Size 50 polypropylene pipe is pushed into this heated die with 150 N, to melt its outside over a depth of 20 mm. At 260 °C the bore must be 50.02 mm at half depth. The pipe needs a stop, must enter easily and must not stick. The thickest pipe has a 30 mm bore.

The die sits on the flat face of a heater plate, our datum. An M6 screw on the axis comes through the plate from the other side and stands 9 mm out of that face. It draws the die tight with 2.5 N m, about 2.1 kN, and all of its 9 mm should be used. The next die is 36 mm across, with its axis 49 mm away; leave at least 2 mm between them. Yearly number: 50,000.

The bore is the part that matters. It is turned in 6061-T6, then coated with PTFE so that the plastic lets go. Growth of 0.56 % and a coat of 0.025 mm a side put the bare, cold bore at 49.79 mm at half depth: (49.79 − 0.05) × 1.0056 = 50.02 mm hot. It narrows by 0.15 mm a side towards the floor, for release, and has a 1 mm radius at the mouth.

The floor is the pipe's stop. At 6 mm it is too thin for 9 mm of thread, and thickening all of it would only add metal to heat. So a boss, 13 mm across and 3.5 mm high, rises inside the pipe's bore and brings the tapped length to 9.5 mm. The thread then sees about 2,100 / (π × 6 × 9 / 2) = 25 MPa.

The outside is 54 mm, which leaves a wall of 2 mm at the mouth and a gap of 4 mm to the next die.

The part in CadQuery (millimetres):

```python
"""Cup 50."""

import cadquery as cq

DIES = {50: (49.46, 50.02, 20, 54), 32: (31.5, 32.03, 16, 36)}
DIE_TAPER = 0.15  # a side, over the weld depth
GROWTH, COAT = 23.5e-6 * (260 - 20), 0.025  # the dies are turned cold and bare
BOSS_D, BOSS_H = 13, 3.5  # in the cup, inside the pipe: 1.5 d of thread
DIE_R = 1
DIE_EDGE = 0.5
CUP_FLOOR = 6
DIE_THREAD = 6


def cold_radius(hot, coat):
    return round(hot / 2 / (1 + GROWTH) + coat + DIE_TAPER / 2, 2)


def cup_section(size):
    _, bore, depth, outside = DIES[size]
    r, rim, top, boss = cold_radius(bore, COAT), outside / 2, CUP_FLOOR + depth, CUP_FLOOR + BOSS_H
    return [(DIE_THREAD / 2, 0), (rim - DIE_EDGE, 0), (rim, DIE_EDGE), (rim, top), (r, top), (r - DIE_TAPER, CUP_FLOOR),
            (BOSS_D / 2, CUP_FLOOR), (BOSS_D / 2, boss), (DIE_THREAD / 2, boss)]


section = cup_section(50)

piece = cq.Workplane("XZ").polyline(section).close().revolve(360, (0, 0, 0), (0, 1, 0))

# mouth of the bore, outer rim, then both corners of the cup floor
piece = piece.faces(">Z").edges(cq.selectors.RadiusNthSelector(0)).fillet(DIE_R)
piece = piece.faces(">Z").edges(cq.selectors.RadiusNthSelector(-1)).fillet(DIE_EDGE)
piece = piece.edges("%CIRCLE").filter(lambda e: abs(e.Center().z - CUP_FLOOR) < 1e-3).fillet(DIE_EDGE)

result = piece
```
